An EDM machine flushes its cut with a jet that surrounds the wire. This nozzle forms the jet and holds the wire's ceramic guide. Heights count from the underside of the plate that it sits in, in millimetres.

- The plate is 12 thick. Its hole is 15 in diameter up to 7, and M14 x 1 from there to the top.
- Water-based fluid at 1 bar arrives from the side, through a 5 mm port at height 6. The nozzle may end up at any angle to this port.
- The guide is 8 in diameter and 4 long, with a bore of 0.19 for a 0.18 wire. It sits at the top, centred on the hole.
- The fluid must leave downward, along the wire.
- At most 8 may stand below the plate, to clear the work.
- The nozzle is changed from below with a spanner.
- 100 a year.

Nearly everything here is round and on one axis, so the nozzle is turned, from free-cutting brass that doesn't rust in the fluid.

A groove 5 mm high and 11 mm in diameter runs round it at the port's height. Fluid reaches it wherever the thread stops. A 3 mm hole straight across then leads inward. Its two mouths have 2 x 7.1 = 14 mm², more than the 12.6 mm² of the 4 mm bore, so they don't throttle the jet.

The guide is glued into an 8 mm seat at the top, above the cross hole. It all but closes that end, and the fluid goes down with the wire.

A thread alone centres poorly. A land of 14.95 mm just above the flange fits the 15 mm hole and does that job. The 22 mm flange stops against the plate. It is only 4 mm thick, with two flats 19 mm apart for the spanner.

CAD program (build123d, mm):

```python
"""Nozzle."""

from functools import cache
from build123d import *

RUN = 0.05
FORK_PLATE = (-62, -50)
NOZZLE_THREAD = 14
NOZZLE_GROOVE = (2, 7)
NOZZLE_LAND, NOZZLE_WAIST, NOZZLE_BORE, NOZZLE_INLET, WIRE_GUIDE = 15, 11, 4, 3, (8, 4)
NOZZLE_FLATS = 19
CUT = Mode.SUBTRACT
RIGHT = (1, 0, 0)
BACK = (0, 1, 0)
UP = (0, 0, 1)
ACROSS = {"x": (Plane.YZ, RIGHT), "y": (Plane.XZ, BACK), "z": (Plane.XY, UP)}


def wide(size, middle=0):
    return middle - size / 2, middle + size / 2


def outline(points):
    """A closed sketch; a third number rounds that corner."""
    with BuildSketch() as sketch:
        Polygon(*[p[:2] for p in points], align=None)
        for radius in sorted({p[2] for p in points if len(p) > 2}):
            fillet([sketch.vertices().sort_by_distance((*p[:2], 0))[0] for p in points if p[2:] == (radius,)], radius)
    return sketch.sketch


def push(axis, sketch, span, mode=Mode.ADD):
    """Extrudes a sketch over a span of an axis. Its coordinates are y, z across x; x, z across y; x, y across z."""
    plane, way = ACROSS[axis]
    extrude(Pos(Vector(way) * min(span)) * (plane * sketch), abs(span[1] - span[0]), dir=way, mode=mode)


def pads(axis, spans_u, spans_v, span, radius=0, mode=Mode.ADD):
    """A rectangle for each pair of spans, with rounded corners."""
    with BuildSketch() as sketch:
        for u in spans_u:
            for v in spans_v:
                with Locations((sum(u) / 2, sum(v) / 2)):
                    size = abs(u[1] - u[0]), abs(v[1] - v[0])
                    RectangleRounded(*size, radius) if radius else Rectangle(*size)
    push(axis, sketch.sketch, span, mode)


def rounds(axis, diameter, span, centres=((0, 0),), mode=Mode.ADD):
    with BuildSketch() as sketch:
        with Locations(*centres):
            Circle(diameter / 2)
    push(axis, sketch.sketch, span, mode)


def bore(axis, diameter, span, centres=((0, 0),)):
    rounds(axis, diameter, span, centres, CUT)


def turned(axis, profile, mode=Mode.ADD):
    """Revolves a profile of (radius, place along the axis) points."""
    plane, about = {"x": (Plane.YX, Axis.X), "y": (Plane.XY, Axis.Y), "z": (Plane.XZ, Axis.Z)}[axis]
    revolve(plane * outline(profile), about, mode=mode)


def stepped(axis, start, steps, lead_in=0.5):
    """A shaft of (diameter, end) steps, with both ends chamfered."""
    profile = []
    for diameter, end in steps:
        profile += [(diameter / 2, start), (diameter / 2, end)]
        start = end
    (r0, first), *middle, (r1, last) = profile
    turned(axis, [(0, first), (r0 - lead_in, first), (r0, first + lead_in), *middle, (r1, last - lead_in), (r1 - lead_in, last), (0, last)])


def flats(axis, across, span):
    """Two flats on a round piece, square to the first of the other axes."""
    pads(axis, [(side * across / 2, side * across) for side in (-1, 1)], [wide(2 * across)], span, mode=CUT)


NOZZLE_L = FORK_PLATE[1] - FORK_PLATE[0]


@cache
def make_nozzle():
    """Fluid enters by a groove and a cross hole under the wire guide, and leaves along the wire."""
    with BuildPart() as part:
        stepped("z", -4, [(22, 0), (NOZZLE_LAND - RUN, NOZZLE_GROOVE[0]), (NOZZLE_WAIST, NOZZLE_GROOVE[1]), (NOZZLE_THREAD, NOZZLE_L)])
        flats("z", NOZZLE_FLATS, (-4, 0))
        bore("z", NOZZLE_BORE, (-4, NOZZLE_L))
        bore("z", WIRE_GUIDE[0], (NOZZLE_L - WIRE_GUIDE[1], NOZZLE_L))
        bore("y", NOZZLE_INLET, wide(NOZZLE_THREAD), [(0, sum(NOZZLE_GROOVE) / 2)])
    return part.part


result = make_nozzle()
```
